- Carries a 100 W servo in a robot's wrist and slides to tension a belt.
- The motor hangs below the plate, its shaft pointing up through it: 40 mm square, 0.63 kg, pilot 30 × 2.5, M4 screws on a 46 circle through a 5 mm flange.
- Seat: floor of a round recess 72 mm across and 26 deep, with an opening 48 × 43 for the motor. Two M4 threads, 27 mm either side of the middle, square to the belt.
- Belt adjustment: 4 mm. Belt pull at peak: 0.96 N m on an 11.5 mm radius, 84 N.
- Motor and plate go in together from above.
- One a robot, 400 a year.

A disc suits a round recess: at 68 mm diameter it has exactly the 4 mm of travel asked for in the 72 mm bore, and it can be cut without regard to corners.

It rests on the floor either side of the motor's opening, where two slots, 4.5 wide with 4 mm of travel, lie over the threads. Both point along the belt, so loosening two screws lets the motor slide straight.

Two M4 hold the motor, on one diagonal of its circle. The motor's peak torque of 0.96 N m is 21 N on each, so four would add only work. The pilot sits in a 30.3 hole.

The plate is steel, 4 mm thick, since the threads are in it: M4 gets over five turns. The laser cuts the disc, hole and slots, and the two threads are drilled and tapped.

The model, in OpenSCAD:

```openscad
// J5 motor plate.

$fn = 192;

eps = 0.01;

CLEAR_M4 = 4.5;  // ISO 273 medium
THREAD = 4;  // threads stand at their major diameter

SERVO_PILOT = 30;
SERVO_CIRCLE = 46;

SLOT_TRAVEL = 4;  // for the belts' tension
J5_PLATE_D = 68;
J5_PLATE_THICKNESS = 4;
J5_PLATE_SPOTS = [[0, -27], [0, 27]];
SMALL_MOTOR_ANGLES = [45, 225];

module slot(travel, d) {
    hull()
        for (x = [-travel / 2, travel / 2])
            translate([x, 0]) circle(d = d);
}

module slotted() {
    difference() {
        circle(d = J5_PLATE_D);
        circle(r = SERVO_PILOT / 2 + 0.15);
        for (spot = J5_PLATE_SPOTS)
            translate(spot) slot(SLOT_TRAVEL, CLEAR_M4);
    }
}

difference() {
    linear_extrude(J5_PLATE_THICKNESS) slotted();
    for (angle = SMALL_MOTOR_ANGLES)
        rotate([0, 0, angle])
            translate([SERVO_CIRCLE / 2, 0, -eps])
                cylinder(d = THREAD, h = J5_PLATE_THICKNESS + 2 * eps);
}
```
